Copper fingers in a transformer's tap selector slide from one fixed contact to the next under load. The flank that leaves a contact last draws an arc, and needs a piece that withstands it.

Radii are from the selector's axis.

- The finger's end is 4 mm wide and 24 deep. Its flank is flat from radius 147 to 174.
- The finger runs in a slot that leaves 4.7 mm beside that flank.
- The fixed contacts stand on a radius of 160. Each has a flat top 20 mm across, with a sloping rim.
- Between two contacts the finger sinks by 2.4 mm at radius 160, and must climb onto the next one.
- Fingers work in pairs. The second is the same finger turned over, so its other edge does the running.
- Each step breaks up to 669 A, with 124.5 V between neighbouring contacts.
- Works in mineral oil.
- 360 a year, in one form for both fingers.

An arc at 669 A would soon burn away a copper edge. Tungsten-copper lasts: the tungsten skeleton resists the arc and the copper in it conducts. The two can't be cast together, because tungsten melts above copper's boiling point. So the tip is pressed from powder, sintered and infiltrated with copper. Its ramps face the punch and come out of the press finished.

It is a block 26 mm long, 24 deep and 4.5 thick, brazed to the flank over its whole 26 x 24 face. It covers radius 148 to 174, which spans the contacts' flat tops from 150 to 170. Starting at 148 keeps it 1 mm off the end of the flat flank. The thickness leaves 0.2 mm to the slot.

Both long outer edges have a 3.3 mm ramp. That is more than the 2.4 mm that the finger sinks, so it meets the next contact on a slope and not on a corner. With two ramps the tip suits either finger of a pair.

The part in FreeCAD (millimetres):

```python
"""Arcing tip."""

import FreeCAD as App
import Part
from FreeCAD import Vector

# sizes, and distances from the shaft
FINGER_H = 24
FINGER_END = 174
FINGER_NOSE = 4

# tungsten-copper, on the flank that leaves a contact last
TIP_T = 4.5
TIP_LENGTH = 26
TIP_RAMP = 3.3


def make_arcing_tip():
    corner = Vector(FINGER_NOSE, FINGER_END - TIP_LENGTH, -FINGER_H / 2)
    tip = Part.makeBox(TIP_T, TIP_LENGTH, FINGER_H, corner)

    # the two long edges of the outer face
    outer = FINGER_NOSE + TIP_T
    edges = [
        e for e in tip.Edges
        if abs(e.CenterOfMass.x - outer) < 1e-6 and abs(e.Length - TIP_LENGTH) < 1e-6
    ]
    return tip.makeChamfer(TIP_RAMP, edges)


result = make_arcing_tip()
Part.show(result)
```
